For a toy that draws a ball of light, we need the lit half of a ring that spins at 600 rpm about its own diameter. It houses a flexible strip 4.2 mm wide and 0.2 mm thick with 27 LEDs, 1.0 mm deep, that shine out of the ring's face. From the ring's centre, 3.0 mm axle ends reach to 59.0 mm on both sides, with plugs to 60.6. Propellers inside sweep to 58.7 mm from the centre and 47 mm along the axle. The ring may be 145 mm across at most. A separate back closes it 2.2 mm behind the axle's plane, held by 1.2 x 4 mm tapping screws; at each axle end a cap on the back, 4.8 mm wide, rises to that plane and closes round the axle from behind. A finger may push on the rim with 2 N, and the ring strikes walls and floors. Quantity: 60,000 a year.

The light has to come through the wall and the wall has to survive crashes. Natural polypropylene is translucent and gives without cracking. A U-shaped channel with 0.8 mm walls, 130 mm outside and 121.6 inside, clears the propellers by about 2 mm and holds the strip against its inner wall.

Each axle end lies in a half-round cradle of 3.06 mm. The cradle reaches inward to 48.5 mm, still 1.5 clear of the blades, and a thin curved brace ties it to the ring 25° to either side, which spreads a knock. A window in each socket opens its face.

Twelve bosses with 1.0 mm pilots take the back's screws. A small key inside the channel stands where one LED is left out, and the strip's two ends butt against it. Everything opens toward the back, so the mould needs no slides; its parting steps up to the axle's plane inside the ring.

The part in CadQuery (millimetres):

```python
"""Hoop channel."""

from math import cos, radians, sin
import cadquery as cq

DRAFT = 0.75
PLAY = 0.1
HOOP_R, HOOP_INNER_R, HOOP_FACE, HOOP_BACK, HOOP_WALL = 65.0, 60.8, 3.0, -3.0, 0.8
HOOP_SEAM = HOOP_BACK + HOOP_WALL
HOOP_LEAN = 0.08  # draft over the channel's depth
SOCKET_X = 48.6
SOCKET_W = 4.8
CRADLE_D = 3.06
WINDOW_X0, WINDOW_X1, WINDOW_W = 52.3, 58.0, 2.8
ROOT_R, ROOT_ANGLE = 60.1, 11
BRACE_ANGLE, BRACE_T, BRACE_H = 25, 0.9, 2.4
LED_PLACES, DARK_PLACE = 28, 15
LED_PITCH = 360 / LED_PLACES
STRIP_R = HOOP_INNER_R + HOOP_WALL + HOOP_LEAN
STRIP_T = 0.2
RIM_SCREW_R = 63.7
RIM_SCREW_ANGLES = [(place + 0.5) * LED_PITCH + half for half in (0, 180) for place in (0, 3, 6, 9, 12, 13)]
SCREW_D = 1.2
PILOT_D = 1.0


def block(x0, x1, y0, y1, z0, z1, draft=0):
    """A block that has its sizes at z0 and narrows by the draft toward z1."""
    plane = cq.Plane(((x0 + x1) / 2, (y0 + y1) / 2, z0), (1, 0, 0), (0, 0, z1 - z0))
    return cq.Workplane(plane).rect(x1 - x0, y1 - y0).extrude(abs(z1 - z0), taper=draft)


def turned(*points):
    """A round body about z, from the radii and heights of its outline."""
    outline = [(0, points[0][1]), *points, (0, points[-1][1])]
    return cq.Workplane("XZ").polyline(outline).close().revolve(360, (0, 0, 0), (0, 1, 0))


def rod(radius, z0, z1):
    return turned((radius, z0), (radius, z1))


def sector(r0, r1, z0, z1, middle, span):
    return (
        cq.Workplane("XZ")
        .polyline([(r0, z0), (r1, z0), (r1, z1), (r0, z1)])
        .close()
        .revolve(span, (0, 0, 0), (0, 1, 0))
        .rotate((0, 0, 0), (0, 0, 1), middle - span / 2)
    )


def pilot(mouth, end):
    """A cored, drafted pilot hole for a tapping screw, with its lead-in."""
    lead_in = 0.3 if end > mouth else -0.3
    return turned((PILOT_D / 2 + 0.15, mouth), (PILOT_D / 2, mouth + lead_in), (PILOT_D / 2 - 0.05, end))


def cradle():
    return (
        cq.Workplane("YZ", origin=(SOCKET_X - 1, 0, 0))
        .circle(CRADLE_D / 2)
        .extrude(STRIP_R + STRIP_T - SOCKET_X + 1)
    )


def around(body, angle):
    return body.rotate((0, 0, 0), (0, 0, 1), angle)


def make_hoop_channel():
    floor = HOOP_FACE - HOOP_WALL
    inner, outer = HOOP_INNER_R + HOOP_WALL, HOOP_R - HOOP_WALL
    brace_r = HOOP_INNER_R + HOOP_WALL / 2
    brace_end = (brace_r * cos(radians(BRACE_ANGLE)), brace_r * sin(radians(BRACE_ANGLE)))

    # Braced socket, on a thicker stretch of the inner wall
    brace_x = SOCKET_X + BRACE_T / 2
    rise = brace_end[0] - brace_x
    bend_r = (rise**2 + brace_end[1] ** 2) / (2 * rise)
    brace = (
        cq.Workplane("XY")
        .center(brace_x + bend_r, 0)
        .circle(bend_r + BRACE_T / 2)
        .circle(bend_r - BRACE_T / 2)
        .extrude(BRACE_H)
        .intersect(rod(brace_r, 0, BRACE_H))
    )
    socket = (
        block(SOCKET_X - PLAY, brace_r, -SOCKET_W / 2, SOCKET_W / 2, 0, HOOP_FACE, draft=DRAFT)
        .faces(">Z")
        .edges("|X")
        .fillet(0.6)
    )
    mount = (
        brace.union(socket)
        .union(sector(ROOT_R, brace_r, HOOP_SEAM, HOOP_FACE - 0.4, 0, 2 * ROOT_ANGLE))
        .cut(block(WINDOW_X0, WINDOW_X1, -WINDOW_W / 2, WINDOW_W / 2, HOOP_FACE, 0, draft=DRAFT))
    )

    points = [
        (HOOP_INNER_R + HOOP_LEAN / 2, HOOP_SEAM), (inner, HOOP_SEAM), (inner + HOOP_LEAN, floor), (outer - HOOP_LEAN, floor), (outer, HOOP_SEAM),
        (HOOP_R, HOOP_SEAM), (HOOP_R - HOOP_LEAN, HOOP_FACE), (HOOP_INNER_R + HOOP_LEAN / 2, HOOP_FACE), (HOOP_INNER_R, 0),
    ]
    section = cq.Sketch().polygon(points + points[:1]).vertices(">Y").fillet(0.7)
    channel = cq.Workplane("YZ").placeSketch(section).revolve(360, (0, 0, 0), (0, 1, 0))

    slot = block(SOCKET_X, STRIP_R + STRIP_T, -SOCKET_W / 2 - PLAY, SOCKET_W / 2 + PLAY, HOOP_BACK, 0)
    for angle in (0, 180):
        channel = channel.union(around(mount, angle)).cut(around(cradle(), angle)).cut(around(slot, angle))

    post = turned((SCREW_D - 0.05, HOOP_SEAM), (SCREW_D, floor + PLAY)).translate((RIM_SCREW_R, 0, 0))
    post_hole = pilot(HOOP_SEAM, floor).translate((RIM_SCREW_R, 0, 0))
    for angle in RIM_SCREW_ANGLES:
        channel = channel.union(around(post, angle)).cut(around(post_hole, angle))

    # The strip's ends butt against a key, beside a hole in the face
    key = block(inner - PLAY, inner + 0.45, -0.48, 0.48, floor + PLAY, HOOP_SEAM, draft=DRAFT)
    key_hole = rod(0.7, floor - PLAY, HOOP_FACE).translate((inner + 1.3, 0, 0))
    return channel.union(around(key, DARK_PLACE * LED_PITCH)).cut(around(key_hole, DARK_PLACE * LED_PITCH))


result = make_hoop_channel()
```
